- Houses a valve's screw drive, keeps its nut from turning and shows its position.
- Datum: the cover's face. A foot with a 44 mm bore, 10 mm thick, stands on it. Inside, a seal ring 38 to 43.9 mm across ends at 1.0 mm; the tube must trap it with about 0.4 mm of play.
- Nut: 37.85 mm across, travelling between 20 and 58 mm.
- Its slider, 10.2 long x 8.3 wide, stands out to 23 mm from the axis. Its centre moves from 24 to 52 mm.
- Two flanged spindle bushes: body 15.05 x 4.8, flange 18 x 1.5; thrust faces at 58.5 and 71.5 mm.
- Loads: 2.7 kN of outward thrust, 240 N sideways from the slider, 200 N across the handle.
- Air, 100 °C; 400 a year.

Nut guide and bush seats must share one axis, or the screw binds. So I turn the tube from 304 bar and bore both in one chucking: 38 mm for the nut, then 15 mm through an end wall 10 mm thick. The bushes press in from both sides, and their flanges bear on that wall, which takes the thrust.

Outside it is 46 mm, for a 4 mm wall. That gives the slider a proper depth to bear on and brings its top flush with the surface. The slot is 39 x 8.5 mm: 0.1 mm of play on each side, and 0.4 mm past the slider at both ends, so the slider never acts as the stop. It also lets the user see the position, and lets grease in.

The foot end is turned down to 43.9 mm for brazing. Its shoulder sits on the foot and puts the tube's end 1.4 mm above the cover, which sets the seal ring's play.

The model, in OpenSCAD:

```openscad
// Drive tube. Its axis is z, and the cover's face lies at z = 18.

$fn = 96;

FLANGE_T = 9;
BONNET_X = 2 * FLANGE_T;
FOOT_T = 10;
TUBE_D = 46;
TUBE_BORE = 38;
TUBE_END = 88;
WINDOW_X = 56;
WINDOW = [39, 8.5, 3.5];  // the indicator's slot: length, width, corner
SLIDER_Z = 18.2;
RECESS_D = 44;
RECESS = 5;
BASE_L = 6;
BASE_PLAY = 0.4;
HOUSING_D = 15;
THRUST_T = 1.5;
BEARING_L = 11.5;
BASE_X = BONNET_X - RECESS;
TUBE_X = BASE_X + BASE_L + BASE_PLAY;
BEARING_X = TUBE_END - BEARING_L;
TUBE = [TUBE_X, [RECESS_D - 0.1, BONNET_X + FOOT_T], [TUBE_D, TUBE_END]];
TUBE_INSIDE = [TUBE_X - 0.01, [TUBE_BORE, BEARING_X + THRUST_T], [HOUSING_D, TUBE_END + 0.01]];

// A round of two steps, its two ends chamfered by edge.
module stepped(steps, edge = 0) {
    z0 = steps[0];
    r1 = steps[1][0] / 2;
    z1 = steps[1][1];
    r2 = steps[2][0] / 2;
    z2 = steps[2][1];
    start = edge > 0 ? [[r1 - edge, z0], [r1, z0 + edge]] : [[r1, z0]];
    end = edge > 0 ? [[r2, z2 - edge], [r2 - edge, z2]] : [[r2, z2]];
    rotate_extrude()
        polygon(concat([[0, z0]], start, [[r1, z1], [r2, z1]], end, [[0, z2]]));
}

module window() {
    translate([0, SLIDER_Z - 0.5, WINDOW_X])
        rotate([-90, 0, 0])
            linear_extrude(TUBE_D)
                offset(r = WINDOW[2])
                    square([WINDOW[1] - 2 * WINDOW[2], WINDOW[0] - 2 * WINDOW[2]], center = true);
}

difference() {
    stepped(TUBE, 0.5);
    stepped(TUBE_INSIDE);
    window();
}
```
